- Keeps dust in a robot's bin when the fan stops; opens by itself when air flows.
- The inlet lies in the bin's floor, which slopes at 45 degrees here. Measured down the slope from the foot of the front wall, it reaches from 0.8 to 17.8 mm; it is 70 mm wide.
- The front wall rises from that foot, nearly upright, and is free for attachment.
- The flap must lift 45 degrees, to the horizontal.
- The fan gives up to 5 kPa; opening should cost only a small part of that.
- Hair, grit and occasional damp; thousands of cycles.
- No room for pins or springs.
- One per bin, 40,000 a year.

Without pins or springs, the flap has to be its own hinge, so it is one piece of rubber. EPDM stands damp and bending. The sheet is 0.8 mm thick, 20.5 mm long and 74 mm wide. It laps the inlet by about 2.7 mm at the lower edge and 2 mm at each side, and lies shut by its own weight.

A 6 mm strip at the root stands at about 45 degrees to the sheet. It fits the front wall and is glued there.

Near the root a groove 1.5 mm wide halves the thickness to 0.4 mm. With a modulus of about 4 MPa, bending it 45 degrees takes 0.8 N mm, which some 100 Pa on the inlet's area supplies. At full thickness it would be eight times as stiff. The groove also fixes where the flap bends, away from the glue.

It is pressed in a two-part mould, which forms the angled root and the groove together; flat-cut sheet would have neither.

The part in build123d (millimetres):

```python
"""Inlet flap. It lies on the bin's sloping floor and lifts in the fan's air. About the foot of the front wall, to which its root is glued.
The sloping floor is laid level here: x points up the slope, and z off the floor into the bin"""

import math
from build123d import *

DRAFT = 0.6
INLET_FLAP = (20.5, 74, 0.8)
SIDE = Plane.XZ  # sketch in x and z; its depth runs along -y


def outline(*corners, r=0):
    """A sketch of straight sides. A corner is (x, y), rounded by r, or (x, y, radius)."""
    points = [Vector(c[0], c[1]) for c in corners]
    arcs = []
    for k, corner in enumerate(corners):
        at, radius = points[k], corner[2] if len(corner) > 2 else r
        back, on = (points[k - 1] - at).normalized(), (points[(k + 1) % len(points)] - at).normalized()
        half = math.radians(back.get_angle(on)) / 2
        reach = radius / math.tan(half)
        middle = at + (back + on).normalized() * (radius / math.sin(half) - radius) if radius else at
        arcs.append((at + back * reach, middle, at + on * reach))
    edges = []
    for arc, following in zip(arcs, arcs[1:] + arcs[:1]):
        if (arc[0] - arc[2]).length > 1e-5:
            edges.append(Edge.make_three_point_arc(*arc))
        if (arc[2] - following[0]).length > 1e-5:
            edges.append(Edge.make_line(arc[2], following[0]))
    return Face(Wire(edges))


def oblong(x0, x1, y0, y1, r=0, grow=0):
    (x0, x1), (y0, y1) = sorted((x0, x1)), sorted((y0, y1))
    return outline((x0 - grow, y0 - grow), (x1 + grow, y0 - grow), (x1 + grow, y1 + grow), (x0 - grow, y1 + grow), r=r)


def prism(sketch, z0, z1, draft=DRAFT, on=Plane.XY):
    """The sketch extruded from z0 to z1 along the normal of a plane; it narrows from z0 by the draft."""
    solid = Solid.extrude(Pos(0, 0, z0) * sketch.face(), (0, 0, z1 - z0))
    if draft:
        sides = [f for f in solid.faces() if f.bounding_box().size.Z > 1e-3]
        solid = solid.draft(sides, Plane((0, 0, z0), z_dir=(0, 0, z1 - z0)), draft)
    return solid if on == Plane.XY else Location(on) * solid


def across(sketch, y0=-250, y1=250):
    """A sketch in x and z, extruded along y."""
    return prism(sketch, -y0, -y1, 0, SIDE)


def several(things):
    return list(things) if isinstance(things, (list, tuple)) else [things]


def pad(sketches, z0, z1, draft=DRAFT, on=Plane.XY):
    add([prism(s, z0, z1, draft, on) for s in several(sketches)])


def pocket(sketches, z0, z1, draft=DRAFT, on=Plane.XY):
    cut([prism(s, z0, z1, draft, on) for s in several(sketches)])


def cut(tools):
    add(tools, mode=Mode.SUBTRACT)


long, wide, t = INLET_FLAP
with BuildPart() as part:
    pad(oblong(-long, 0, -wide / 2, wide / 2), 0, t, 0)
    add(across(Rot(0, 0, 45 - DRAFT) * oblong(0, 6, 0, t), -wide / 2, wide / 2))
    pocket(oblong(-3, -1.5, -wide, wide), t, t / 2, 0)  # its hinge

result = part.part
```
